Rigid top of a small rotary brush on a toy robot. Heights are from the floor.
- It turns freely on a crank's downward pin: a 4.4 mm journal from 24 to 18.4, then two sprung legs whose barbs, 5.4 mm across, face upward at 11.6 and must hold the brush.
- The crank's flange, 14.2 mm across and 2 thick, rests at 24.
- Below is a soft bristle pad. Its seat is 55.1 mm across at 12, with a lip over it that narrows to 53.6 at 13.6 and ends at 14.8. A well in the seat's middle, 10 mm across and sunk to 9.2, leaves room for the barbs and the pin's end at 9.9. Pad and cap are pressed together by hand and stay together.
- Side load 0.6 N at worst; no lubrication.
- The child should see through it whether the pin has snapped home.
- 50,000 a year.

Seeing the pin snap in asks for a clear plastic, and the child's push for a tough one. That makes it PC, injection moulded as an open shell with 2 mm walls.

The rim ends in a flange 55 mm across and 1.2 mm thick, which the pad's soft lip snaps over. Above it the shell is 53.2 mm across, so it passes inside the lip.

In the middle an 8.2 mm hub runs from 24 down to 12. Its bore is 4.6 mm at mid-height and 4.73 at the mouths, because two core pins meet there, each with its own draft. That gives the journal at least 0.2 mm of play. The barbs catch under the hub with 0.4 mm to spare, and a cone at the upper mouth guides them in.

The top stands at 25.7. A round recess, 16.2 mm across and sunk to 24, takes the crank's flange with 1 mm all round. Two crossing channels run out from it, and the rim has two notches. All of it draws up or down, without slides.

CAD program (build123d, mm):

```python
"""Brush cap. The origin is on the floor under its hub."""

from math import radians, tan
from build123d import *

DRAFT = 0.6


def lean(height, draft=DRAFT):
    return abs(height) * tan(radians(draft))


COLLAR_DISC_D = 14.2
PIVOT_D = 4.4
PIVOT_PLAY = 0.2
SNAP_HEAD_D = 5.4
CAP_D, CAP_Z, CAP_TOP, CAP_FLANGE_D, CAP_FLANGE_T, CAP_WALL, CHANNEL_W, CHANNEL_Z = 53.2, 12, 25.7, 55, 1.2, 2, 9, 24
EJECTOR_D, EJECTOR_AT = 4.5, 17.5
CAP_HUB_D = 8.2
CUT = Mode.SUBTRACT
UP = (Align.CENTER, Align.CENTER, Align.MIN)


def post(d, z0, z1, mode=Mode.ADD, draft=DRAFT):
    """A round boss or core pin at each current location: d across at z0, narrowing by its draft toward z1."""
    radii = (d / 2, d / 2 - lean(z1 - z0, draft))
    with Locations((0, 0, min(z0, z1))):
        if draft:
            Cone(*(radii if z1 > z0 else radii[::-1]), abs(z1 - z0), align=UP, mode=mode)
        else:
            Cylinder(d / 2, abs(z1 - z0), align=UP, mode=mode)


def prism(outline, z0, z1, mode=Mode.ADD, draft=DRAFT):
    """An outline drawn on XY, extruded from z0 to z1 at each current location and narrowing by its draft."""
    way = 1 if z1 > z0 else -1
    solid = extrude(outline, abs(z1 - z0), dir=(0, 0, way), mode=Mode.PRIVATE).solid()
    if draft:
        solid = solid.draft(solid.faces().filter_by(Plane.XY, reverse=True), Plane.XY, way * draft)
    add(solid.moved(Location((0, 0, z0))), mode=mode)


def cap_grooves(grow):
    """The cross of channels in the cap's top and the two notches in its rim, grown by a wall for the inside."""
    with BuildSketch() as plan:
        Rectangle(CHANNEL_W + 2 * grow, CAP_FLANGE_D + 4)
        RectangleRounded(CAP_D - 7 + 2 * grow, CHANNEL_W + 2 * grow, 3.5 + grow)
        Circle(COLLAR_DISC_D / 2 + 1 + grow)
    with BuildPart(mode=Mode.PRIVATE) as grooves:
        prism(plan.sketch, CHANNEL_Z - grow, CAP_TOP + 1, draft=0)
        with BuildSketch(Plane(origin=(0, -CAP_D / 2 + 2.2 + grow, CAP_TOP)).rotated((88, 0, 0))) as notch:
            Trapezoid(CHANNEL_W - 0.2 + 2 * grow, 10.5 + grow, 87, align=(Align.CENTER, Align.MIN), rotation=180)
            fillet(notch.vertices().group_by(Axis.Y)[0], 3 + grow)
        extrude(amount=5)
        mirror(about=Plane.XZ)
    return grooves.part


with BuildPart(mode=Mode.PRIVATE) as room:
    post(CAP_D - 2 * CAP_WALL, CAP_Z, CAP_TOP - CAP_WALL, draft=1.5)
    add(cap_grooves(CAP_WALL), mode=CUT)
with BuildPart() as cap:
    post(CAP_D, CAP_Z, CAP_TOP, draft=1.5)
    fillet(cap.edges().group_by(Axis.Z)[-1], 1.2)
    post(CAP_FLANGE_D, CAP_Z, CAP_Z + CAP_FLANGE_T, draft=0)
    add(cap_grooves(0), mode=CUT)
    add(room.part, mode=CUT)
    with PolarLocations(EJECTOR_AT, 4, 45):
        post(EJECTOR_D, CAP_TOP - CAP_WALL, CAP_TOP - CAP_WALL + 0.2, CUT, 0)
    post(CAP_HUB_D, CHANNEL_Z - 0.5, CAP_Z)
    for mouth in (CHANNEL_Z, CAP_Z):
        post(PIVOT_D + PIVOT_PLAY + lean(CHANNEL_Z - CAP_Z), mouth, (CHANNEL_Z + CAP_Z) / 2, CUT)
    post(SNAP_HEAD_D + 0.2, CHANNEL_Z, CHANNEL_Z - 1, CUT, 30)

result = cap.part
```
